Wanted: the flexible wall between the pressure chamber of an irrigation valve actuator and its outlet side. Heights are from the middle of its clamped centre, with the plunger fully down.

- Centre: fits round a spacer 13 mm across and 1.2 mm thick, between two flat washers 32 mm across.
- Rim: the cover presses down at +5.4. The body's lip, 47 to 50 mm across, stands at +4.3. Outside it is a groove 50 to 58 mm across with its floor at +2.9.
- Motion: the centre rises 9 mm and returns; nothing may slide at the rim.
- Pressure: 10.3 bar from above, carried by a fabric ply 0.4 mm thick and 52.5 mm across, bonded flush into the underside.
- It must seal at centre and rim, in sandy water outdoors.
- 20,000 a year.

EPDM stands water and weather, and compression moulding bonds it to the ply in one step. The wall is 1.3 mm thick throughout, ply included.

It is moulded as a dish that rises 4.85 mm from a 35 mm foot to a 45 mm fold. Over the 9 mm stroke the centre therefore goes from 4.85 mm below the rim to 4.15 mm above it, so neither end stretches the wall much more than the other. The bends have a 2.5 mm radius at mid-thickness.

At the rim a bead 2.2 mm wide hooks behind the lip, so the wall can't be pulled inward. It is 3 mm high in a 2.5 mm space, a squeeze of 17 %. At the centre a 1.5 mm bead is pressed to the spacer's 1.2 mm, or 20 %. The hole is 12.9 mm, so it stretches slightly onto the spacer.

CAD program (CadQuery, mm):

```python
"""Diaphragm. Moulded onto its ply; the rim's bead hooks behind the body's lip."""

from math import atan2, tan
import cadquery as cq

JOINT_Z = 40.5
FLOOR_Z = 31
REGISTER_D = 58
REGISTER_H = 1.5
GROOVE_W = 4
SUPPORT_T = 2
SPACER_D, SPACER_T = 13, 1.2  # lets the washers nip the diaphragm's web by 0.1
DIAPHRAGM_D, WEB_T, WEB_GAP, STRETCH = 57.5, 1.3, 1.1, 0.1
DISH_D, FOLD_D, FOLD_R = 35, 45, 2.5  # the foot and the top of its wall
BEAD_W, BEAD_H, HUB_BEAD_H = 2.2, 3, 1.5  # its beads, squeezed 17 % at the rim and 20 % at the centre
PLY_D, PLY_T = 52.5, 0.4  # the fabric on its underside bears 7 N a mm at 10.3 bar
CLAMP_Z = JOINT_Z - REGISTER_H
GROOVE_BORE = REGISTER_D - 2 * GROOVE_W
SPACER_Z = FLOOR_Z + SUPPORT_T
WEB_Z = SPACER_Z + SPACER_T / 2
DISH_H = CLAMP_Z - WEB_GAP / 2 - WEB_Z


def section(*corners):
    """A half section in the YZ plane, from corners (r, z) or (r, z, fillet radius)."""
    points = [corner[:2] for corner in corners]
    sketch = cq.Sketch().polygon(points + points[:1])
    for r, z, radius in (corner for corner in corners if len(corner) == 3):
        sketch = sketch.vertices(cq.selectors.NearestToPointSelector((r, z, 0))).fillet(radius).reset()
    return cq.Workplane("YZ").placeSketch(sketch)


def dish(low, high, outer_d):
    """A layer between two heights over the diaphragm's middle surface, as it lies with the plunger out; z = 0 is its clamped centre."""
    hole, foot, fold = (SPACER_D - STRETCH) / 2, DISH_D / 2, FOLD_D / 2
    lean = tan(atan2(DISH_H, fold - foot) / 2)
    under, over = (
        [(hole, z), (foot - lean * z, z, FOLD_R - z), (fold - lean * z, DISH_H + z, FOLD_R + z), (outer_d / 2, DISH_H + z)]
        for z in (low, high)
    )
    return section(*under, *reversed(over)).revolve(360, (0, 0, 0), (0, 1, 0))


def make_diaphragm_ply():
    return dish(-WEB_T / 2, PLY_T - WEB_T / 2, PLY_D)


half, hole, hook = WEB_T / 2, (SPACER_D - STRETCH) / 2, (GROOVE_BORE - STRETCH) / 2
foot, hub = DISH_H + half - BEAD_H, HUB_BEAD_H - half
rim_bead = section(
    (hook, DISH_H), (hook, foot, 1), (hook + BEAD_W, foot, 1), (hook + BEAD_W, DISH_H)
).revolve(360, (0, 0, 0), (0, 1, 0))
hub_bead = section(
    (hole, 0), (hole + BEAD_W, 0), (hole + BEAD_W, half), (hole + BEAD_W - 1, hub), (hole, hub)
).revolve(360, (0, 0, 0), (0, 1, 0))

result = (
    dish(-half, half, DIAPHRAGM_D)
    .union(rim_bead)
    .union(hub_bead)
    .cut(make_diaphragm_ply())
)
```
